Round the rim of a turntable's faceplate hangs a steel skirt in two halves. Each half is held by three lugs, which reach from its inside in under the plate. Design the lug: 360 a year.

The datum is the table's axis and the plate's underside. The skirt is 1164 across inside, 8 thick and 50 high, and its top edge meets the plate. The plate has M8 threads on a 1128 circle. The screws have round heads, 13 across, and are turned with a hexagon key.

Half a skirt weighs 5.8 kg, so a lug carries about 19 N, plus the odd knock. One half is taken off whenever the gearbox has to come out. As the skirt is rolled, its lugs will not land exactly on the threads. Spatter and dust are always about.

This is a small flat tab that lies against the plate's underside, with one hole for an M8 screw. The load of 19 N asks almost nothing of it, so fit and welding decide the shape.

The outer end is cut to a radius of 582, the same as the skirt's inside. It then touches along its whole 30 width, and the weld has no gap to fill.

From the screw to the skirt is 18. With a 13 head that leaves 11.5 for the weld and for the key. Inward the lug runs 15 past the screw, and its two free corners are rounded to 8.

The hole is 9, which gives half a millimetre each way. That alone is too little for the rolled skirt, which can easily be 2 or 3 out. So the lugs are first screwed to the bare faceplate, and the half skirt is clamped against them and tacked there from below. Each lug then sits on its own thread, and the half millimetre is left for what the weld pulls.

At 8 thick the lug can be laser cut from the same S235 plate as the skirt. Both are painted after welding.

CAD program (build123d, mm):

```python
"""Skirt lug. About its screw, with the skirt toward +x; z = 0 is the lower face, 8 under the plate's underside"""

from build123d import *

SKIRT_D = 1180
SKIRT_T = 8
SKIRT_PCD = 1128
SKIRT_LUG_W = 30
CLEAR = {3: 3.4, 4: 4.5, 5: 5.5, 6: 6.6, 8: 9, 10: 11, 12: 13.5, 16: 17.5}
Z = Vector(0, 0, 1)
ORIGIN = (0, 0, 0)
ADD, CUT, KEEP = Mode.ADD, Mode.SUBTRACT, Mode.INTERSECT
STANDING = (Align.CENTER, Align.CENTER, Align.MIN)


def at(point, along=Z, x=None):
    """A place whose z axis points along the given way."""
    return Location(Plane(origin=point, z_dir=along, x_dir=x))


def both(size):
    return (-size / 2, size / 2)


def outline(points, plane=Plane.XY, radius=0):
    with BuildSketch(plane) as sketch:
        Polygon(*[p[:2] for p in points], align=None)
        if radius:
            fillet(sketch.vertices(), radius)
    return sketch.sketch


def slab(points, thickness, plane=Plane.XY, radius=0, mode=ADD):
    extrude(outline(points, plane, radius), thickness, dir=plane.z_dir, mode=mode)


def block(xs, ys, zs, radius=0, mode=ADD):
    """A box between limits, with its upright edges rounded."""
    slab([(xs[0], ys[0]), (xs[1], ys[0]), (xs[1], ys[1]), (xs[0], ys[1])], zs[1] - zs[0], Plane.XY.offset(zs[0]), radius, mode)


def rod(diameter, length, places=(ORIGIN,), along=Z, mode=ADD):
    with Locations(*[at(p, along) for p in places]):
        Cylinder(diameter / 2, length, align=STANDING, mode=mode)


def drill(diameter, depth, places=(ORIGIN,), along=Z):
    rod(diameter, depth, places, along, CUT)


with BuildPart() as lug:
    block((-SKIRT_LUG_W / 2, SKIRT_LUG_W), both(SKIRT_LUG_W), (0, SKIRT_T), SKIRT_T)
    rod(SKIRT_D - 2 * SKIRT_T, SKIRT_T, [(-SKIRT_PCD / 2, 0, 0)], mode=KEEP)
    drill(CLEAR[8], SKIRT_T)

result = lug.part
```
